We need the part that closes the top of an upright exhaust silencer on a diesel generator set and holds its outlet pipe.

Take the top end of the silencer's shell as datum. The shell is a steel tube, 508 mm outside with a 4 mm wall, cut square. The outlet pipe is 273 mm outside with a 4 mm wall and stands on the same axis. It reaches 170 mm above the datum and 2,090 mm below it. With its baffle and rain cap it weighs 64 kg, and it hangs from this part alone. The pipe and baffle are lowered into the shell together with this part.

Both joints must hold hot exhaust gas at 0.1 bar. The house roof is lowered over the silencer afterwards. It limits the part to 265 mm from the axis and 110 mm above the datum.

Each set has two silencers, so we need 600 a year.

The part has to seal a ring between two tubes and carry 64 kg, or 630 N, at its inner edge. A flat ring does both. It is laser-cut from 4 mm mild steel S235, which welds readily to the steel shell and pipe and matches their walls. At 600 a year a press tool for a dished head is not justified.

The outside diameter is 508 mm, equal to the shell's, so the ring lies on the shell's end face. That sets the pipe's height and carries its weight while the joint is welded. A disc inside the 500 mm bore would have to be held at its level.

The hole is 276 mm. The ring has to slide 170 mm down the pipe, whose outside may be 1% over nominal, or 275.7 mm. A hole of the pipe's nominal 273 mm would be up to 2.7 mm too small. Round a nominal pipe 276 mm leaves 1.5 mm a side, which a fillet weld bridges.

Taken as radial strips held only at the shell, the ring sees 630 x 112 / (3.14 x 500) = 45 N mm per mm. Divided by 4² / 6, that is 17 MPa. Gas pressure pushes the other way.

The model, in CadQuery:

```python
"""Silencer head."""

import cadquery as cq

HOLE_D = 276  # passes a 273 mm pipe that is 1% oversize
SILENCER_D = 508
SILENCER_T = 4

result = (
    cq.Workplane("XY")
    .circle(SILENCER_D / 2)
    .circle(HOLE_D / 2)
    .extrude(SILENCER_T)
)
```
